- Job: holds the torque arm of a rail cart's gear unit, which hangs on the driven axle, off the side wall of a wheel box.
- Wall: flat 12.7 mm mild steel plate, the datum. It can be welded to, but not reached from behind.
- Torque arm: a rubber bush with a steel inner sleeve, 28 mm outside, 16.3 mm bore and 26 mm long. Its near end stands 42 mm from the wall, its axis square to the wall.
- An M16 × 50 bolt with a 3 mm washer clamps the sleeve.
- Load: 1,170 N m peak at the axle, in both directions, and about 220 N m from the gear unit's own weight (113 kg, 0.2 m from the axle). The axle is 481 mm away, so the bush takes 2.9 kN across its axis one way and 2.0 kN the other. The force acts 55 mm from the wall.
- Indoors, painted; 12 a year.

The gap fixes the length at 42 mm; the rest is a question of bending and of a seat for the sleeve. A round pad 50 mm in diameter gives the 28 mm sleeve a full face and leaves room for a fillet weld all round. At the wall the moment is 2.9 kN × 55 mm = 160 N m, about 13 MPa, so S235 is ample and welds readily to the plate.

The bolt needs a thread in the pad, since no nut can be held behind the wall. After washer and sleeve, 21 mm of the bolt is left to engage, 1.3 diameters. The M16 thread runs right through, which is simpler to tap than a blind hole.

It is turned from bar, faced at both ends and chamfered 1 mm.

The model, in OpenSCAD:

```openscad
// Torque pad.

$fn = 96;

LEAD = 1;  // lead-in chamfer
BEAM_X = 810;
BOX_W = 220;
REDUCER_X = 515;
REDUCER_W = 140;
TORQUE_BUSH_OUT = 3;
TORQUE_PAD_D = 50;
TORQUE_PAD_L = BEAM_X - BOX_W / 2 - REDUCER_X - REDUCER_W - TORQUE_BUSH_OUT;
eps = 0.01;

// Along z from 0. Both ends are chamfered.
module shaft(d, l) {
    hull() {
        cylinder(d = d - 2 * LEAD, h = l);
        translate([0, 0, LEAD])
            cylinder(d = d, h = l - 2 * LEAD);
    }
}

difference() {
    shaft(TORQUE_PAD_D, TORQUE_PAD_L);
    translate([0, 0, -eps])
        cylinder(d = 16, h = TORQUE_PAD_L + 2 * eps);  // M16
}
```
